Six push-buttons on a robot's base each release a brake, and an arm may drop if one is pressed by accident. Their caps are 14 mm wide and stand 4 mm above a 3 mm steel lid, in a row with 18 mm pitch, 104 mm long overall. Design the guard that stands along each side of the row, with its inner face 8 mm from the row's centre line. A finger must get in, but a boot, a tool or a loop of cable must not press a cap. Water from hosing has to run off. Two are fitted per robot, 3,000 a year.

A plain bar keeps a boot off, but not every tool or cable. It stands 12 mm high, so the caps lie 8 mm below its edge, and the pair leaves a 16 mm slot that a fingertip enters and a boot does not. At 140 mm it overruns the row by 18 mm at each end, which puts a hinge pin 10 mm beyond the last cap, out of a finger's way. The ends stay open at the foot, so water runs out along the lid.

Alone, the pair misses part of the brief: a screwdriver thinner than 16 mm reaches the caps, and a 10 mm cable lying on them stands 2 mm above the bars, where a boot can press it down. So each bar has a 4.5 mm hole near one end, for a 4 mm pin that carries a flap. The flap is sprung shut across both bars, 8 mm above the caps, and a hand lifts it to reach the buttons. Both bars are welded on with their holes at the same end.

The flap is a piece of its own, asked of the lid's designer: 2 mm steel, 135 mm long from the pin and 30 mm wide, which leaves a 2 mm edge to grip outside each bar. Over the last 8 mm before the pin it narrows to 15 mm, and two ears turn down between the bars. The spring's coil sits between them on the pin, 8 mm across, and blocks that end but for 2 mm above and below. The free end turns down 8 mm past the bars. That leaves 4 mm for water, and a tool pushed in there meets the side of a cap, not its top. Without the flap the bars don't meet the brief, so no robot goes out before it is fitted.

The bar is laser cut from 5 mm S235. That thickness stands up to a kick and gives a good edge for welding to the lid, so no screw holes are needed there. The upper corners are rounded to 8 mm, so they do not catch cables or hands. Paint follows once the bars are welded on.

The model, in CadQuery:

```python
"""Button guard, drawn lying flat: its length runs along x, and its height along y from the lid at y = 0."""

import cadquery as cq

HEAVY_SHEET = 5
GUARD = 12
GUARD_LENGTH = 140
HINGE_HOLE, HINGE_FROM_END = 4.5, 8  # for the flap's pin of 4, with room for paint

half = GUARD_LENGTH / 2

hinge = (half - HINGE_FROM_END, GUARD / 2)  # the pin goes through both bars, across the slot

result = (
    cq.Workplane("XY")
    .box(GUARD_LENGTH, GUARD, HEAVY_SHEET, centered=(True, False, False))
    .edges("|Z and >Y")
    .fillet(8)
    .faces(">Z")
    .workplane(origin=(0, 0, 0))
    .pushPoints([hinge])
    .hole(HINGE_HOLE)
)
```
